A 3 kg tool lies in a plastic sleeve and is tilted by hand, then locked. This is the lower half of the clamp that holds the sleeve on an arm.

Datum: the sleeve's axis and the clamp's middle, y along the axis.
- The sleeve is 36 mm in outside diameter, with walls 3 mm thick. A crosswise slot in its underside, at y = 0, takes a 4 mm pin that stops the tilt.
- The arm's top is 23 mm below the axis. It has 5.5 mm holes at x = ±22, y = ±15, and a 4.1 mm hole, 2.8 deep, in the middle.
- The upper half has holes for the M5 studs of two hand knobs at x = ±24, y = 0. The knobs bear on its top, 23 mm above the axis, and their 35 mm studs reach 12 mm below the axis.
- The tool turns the sleeve with up to 2.9 N m.

Dusty workshop, 200 a year.

The block is 62 x 45 mm and ends 1.5 mm below the axis. With a like gap above, the halves stand 3 mm apart, so the knobs squeeze the sleeve and not metal on metal. Holding 2.9 N m at 0.15 friction takes 540 N, or 270 N a knob.

The half bore is 36 mm, the sleeve's own size. M5 threads at x = ±24 are 14 mm deep, more than the studs need, and leave 3.5 mm of wall to the bore. Four M5 threads from below, 10 deep, meet the arm's holes.

One hole through the 5 mm floor is a press fit for a 4 x 10 pin. The pin stands out 2.5 mm below, where it locates the jaw on the arm, and 2.5 mm above, where it stops the tilt and stays 0.5 mm off the tool.

6061-T6 is milled in three set-ups, the last on end for the bore, and anodised black.

The model, in CadQuery:

```python
"""Lower jaw."""

import cadquery as cq

PITCH = {3: 0.5, 4: 0.7, 5: 0.8, 6: 1, 8: 1.25}
TAP_DRILL = {3: 2.5, 4: 3.3, 5: 4.2, 6: 5, 8: 6.8}
PIN_PRESS = 0.02
JAW_W = 62
JAW_L = 45
JAW_H, JAW_GAP = 46, 3
JAW_BOLT, KNOB_X = (22, 15), 24
SLEEVE_D = 36
TILT_PIN = 4
SIDES = (-1, 1)

TOP = cq.Plane(origin=(0, 0, -JAW_GAP / 2), xDir=(1, 0, 0), normal=(0, 0, 1))
BOTTOM = cq.Plane(origin=(0, 0, -JAW_H / 2), xDir=(1, 0, 0), normal=(0, 0, -1))


def corners(a, b):
    return [(s * a, k * b) for s in SIDES for k in SIDES]


def tapped(plane, points, size, deep):
    """Cutters for blind threads, drilled three pitches deeper."""
    core = TAP_DRILL[size] / 2
    floor = deep + 3 * PITCH[size]
    cutter = (
        cq.Workplane("XZ")
        .polyline([
            (0, 0),
            (size / 2, 0),
            (size / 2, -deep),
            (core, -deep),
            (core, -floor),
            (0, -floor - 0.6 * core),
        ])
        .close()
        .revolve(360, (0, 0, 0), (0, 1, 0))
        .val()
    )
    return cq.Workplane(plane).pushPoints(points).eachpoint(lambda loc: cutter.moved(loc), True)


# Half of the clamp, about the bore's axis
lower = (
    cq.Workplane("XY", origin=(0, 0, -JAW_H / 2))
    .rect(JAW_W, JAW_L)
    .extrude((JAW_H - JAW_GAP) / 2)
    .edges("|Z")
    .fillet(1.5)
)
bore = cq.Workplane("XZ").circle(SLEEVE_D / 2).extrude(JAW_L / 2, both=True)
pin_hole = (
    cq.Workplane("XY", origin=(0, 0, -JAW_H / 2))
    .circle((TILT_PIN - PIN_PRESS) / 2)
    .extrude(JAW_H / 2)
)

result = (
    lower.cut(bore)
    .cut(tapped(TOP, [(s * KNOB_X, 0) for s in SIDES], 5, 14))
    .cut(tapped(BOTTOM, corners(*JAW_BOLT), 5, 10))
    .cut(pin_hole)
)
```
